One piece carries a robot brush's bearing and motor, so their chain stays tight when the brush is reset. Heights are from the brush axis, depths from the end plate behind it.

- Bearing housing: 38 mm spigot, face at depth 28, four M4 on 46 mm.
- Motor plate: 104 × 64 × 5, outer face at depth 28, four M5 at ±43, heights 82 and 122. The motor axis adjusts from 99 to 105.
- Chain: 27 mm radius over both wheels, at depth 8.5. Their set screws, at depth 16, face down and up. Pull 109 N.
- On the end plate, at ±43: 8 mm shoulder screws at 37 guide it, M6 bolts at −15 clamp it. It moves 13 down and 2 up.
- A jack screw lifts it at −35, 14 aside, depth 4.

Wheels leave 140 mm of width; the underside of the hood is at 145.5. Wet and dusty. Yearly: 400.

The end plate already closes one side, so the carriage can be an open pocket that slides against it. I mill it from 28 mm 6061 plate, 104 mm wide and 175 mm high, in three set-ups. Folded sheet would not hold the bearing seat and the motor's face in line.

The pocket is 20 mm deep and 70 mm wide, which leaves 8 mm beside the chain. The wall in front of it is 8 mm thick and holds the 38 mm seat and the housing's M4 threads. For the motor plate it is stepped back 5 mm, so both faces lie at depth 28 and the chain wheels line up. The M5 threads go into the solid sides. A 20 mm wide slot lets the motor shaft move.

Four upright slots beside the pocket give the 15 mm of height: 8.2 mm wide on the shoulder screws, 6.6 mm on the clamp bolts.

A 10 mm opening below drains water and admits a key to the lower set screw. A plugged M5 hole above serves the other one, and oiling.

CAD program (FreeCAD, mm):

```python
"""Brush carriage. Carries the brush's bearing and, on a step, the motor plate; the end plate closes its chain pocket.

y is up, with the brush axis at y = 103; z points away from the end plate, which lies at z = -28.
"""

import math
import FreeCAD as App
import Part
from FreeCAD import Vector

REAR, UP = Vector(0, 1, 0), Vector(0, 0, 1)
SIDES = (-1, 1)
LEAD = 0.5  # lead-in chamfer
G18, G12 = 9.73, 20.96  # ISO 228 G1/8 and G1/2
PITCH = {2.5: 0.45, 3: 0.5, 4: 0.7, 5: 0.8, 6: 1, 8: 1.25, G18: 0.907, G12: 1.814}
CORE = {3: 2.5, 4: 3.3, 5: 4.2, 6: 5, G18: 8.8, G12: 19}
CLEAR = {3: 3.4, 4: 4.5, 5: 5.5, 6: 6.6, 8: 8.5}
PLATE_T = 8
CASE_GAP = 20
AXLE_Z = 82
WHEEL_D = 80
GLASS_Z = AXLE_Z - WHEEL_D / 2
SPIGOT_D = 38
FLANGE_PCD = 46
BRUSH_D = 130
BRUSH_PRESS = 4
BRUSH_Z = GLASS_Z + BRUSH_D / 2 - BRUSH_PRESS
TONGUE_HOLE = 8.2
BRUSH_DOWN, BRUSH_UP = 13, 2
SLIDE_HALF = 52
SLIDE_Z = (68, 164)
CARRIAGE_TOP = 243
SLOT_Y, CLAMP_Z, SLIDER_Z = 43, 88, 140  # the carriage slides on two shoulder screws, and is clamped by two bolts with their nuts outside the end plate
CLAMPS, SLIDERS = ([(s * SLOT_Y, z) for s in SIDES] for z in (CLAMP_Z, SLIDER_Z))
HEIGHT_SLOTS = [([(y, z + (BRUSH_DOWN - BRUSH_UP) / 2) for y, z in places], BRUSH_DOWN + BRUSH_UP + run_out, width)  # middles, run and width
                for places, run_out, width in ((CLAMPS, 5, CLEAR[6]), (SLIDERS, 0, TONGUE_HOLE))]
CARRIAGE_T = PLATE_T + CASE_GAP
POCKET_W = 70
POCKET_Z = (107, 203)
DRAIN_W = 10
GRUB_Z = 7.5
CHAIN_OFF = 19.5  # from a motor's face to the middle of its chain
MOTOR_PLATE_T = 5
MOTOR_STEP_Z = 168
SHAFT_SLOT = 20
MOTOR_ADJUST, MOTOR_SLOT_RISE = 6, 2  # the brush motor slides from 1 slack to 5 up, which takes up 2.9 % of wear
MOTOR_PLATE_SCREWS = [(s * SLOT_Y, z) for s in SIDES for z in (-18, 22)]  # from the motor's axis


def ring(pcd, start=45):
    """Four points on a bolt circle."""
    return [(pcd / 2 * math.cos(math.radians(a)), pcd / 2 * math.sin(math.radians(a))) for a in range(start, 360, 90)]


def block(xs, ys, zs):
    """A box between two values on each axis."""
    return Part.makeBox(xs[1] - xs[0], ys[1] - ys[0], zs[1] - zs[0], Vector(xs[0], ys[0], zs[0]))


def slot(middle, run, width, zs):
    """An upright slot between two values of z; run is between the centres of its ends."""
    x, y = middle
    r, low, high = width / 2, y - run / 2, y + run / 2
    a, b = Vector(x - r, low, zs[0]), Vector(x + r, low, zs[0])
    c, d = Vector(x + r, high, zs[0]), Vector(x - r, high, zs[0])
    edges = [
        Part.Arc(a, Vector(x, low - r, zs[0]), b).toShape(),
        Part.LineSegment(b, c).toShape(),
        Part.Arc(c, Vector(x, high + r, zs[0]), d).toShape(),
        Part.LineSegment(d, a).toShape(),
    ]
    return Part.Face(Part.Wire(edges)).extrude(Vector(0, 0, zs[1] - zs[0]))


def drill(part, d, depth, points, axis=UP):
    """Holes from a face that looks along axis."""
    for p in points:
        part = part.cut(Part.makeCylinder(d / 2, depth, p - axis * depth, axis))
    return part


def tap(part, d, depth, points, axis=UP):
    """Blind tapped holes, drilled three pitches deeper than their thread."""
    part = drill(part, d, depth, points, axis)
    return drill(part, CORE[d], depth + 3 * PITCH[d], points, axis)


def seat(part, d, depth, points, axis=UP):
    """Bores with a lead-in."""
    part = drill(part, d, depth, points, axis)
    for p in points:
        part = part.cut(Part.makeCone(d / 2, d / 2 + LEAD, LEAD, p - axis * LEAD, axis))
    return part


def brush_plate(top, thickness):
    """A plate with the seat of a bearing housing in its face z = 0, and four slots for its height."""
    part = block((-SLIDE_HALF, SLIDE_HALF), (SLIDE_Z[0], top), (-thickness, 0))
    part = part.makeFillet(6, [e for e in part.Edges if e.BoundBox.ZLength > thickness / 2])
    for middles, run, width in HEIGHT_SLOTS:
        for middle in middles:
            part = part.cut(slot(middle, run, width, (-thickness, 0)))
    part = seat(part, SPIGOT_D, thickness, [Vector(0, BRUSH_Z, 0)])
    return drill(part, 4, thickness, [Vector(u, BRUSH_Z + v, 0) for u, v in ring(FLANGE_PCD)])


part = brush_plate(CARRIAGE_TOP, CARRIAGE_T)
part = part.cut(slot((0, sum(POCKET_Z) / 2), POCKET_Z[1] - POCKET_Z[0], POCKET_W, (-CARRIAGE_T, -PLATE_T)))
# the drain, through which a key reaches the lower set screw
part = part.cut(block((-DRAIN_W / 2, DRAIN_W / 2), (SLIDE_Z[0] - DRAIN_W, SLIDE_Z[0] + DRAIN_W), (-CARRIAGE_T, -PLATE_T)))
part = part.cut(block((-SLIDE_HALF, SLIDE_HALF), (MOTOR_STEP_Z, CARRIAGE_TOP), (-MOTOR_PLATE_T, 0)))
part = part.cut(slot((0, POCKET_Z[1] + MOTOR_SLOT_RISE), MOTOR_ADJUST, SHAFT_SLOT, (-PLATE_T, 0)))
part = tap(part, 5, 12, [Vector(y, POCKET_Z[1] + z, -MOTOR_PLATE_T) for y, z in MOTOR_PLATE_SCREWS])
part = drill(part, 5, PLATE_T, [Vector(0, CARRIAGE_TOP, GRUB_Z - CHAIN_OFF)], REAR)  # for oil and for the upper set screw's key; a screw plugs it

result = part.removeSplitter()
Part.show(result)
```
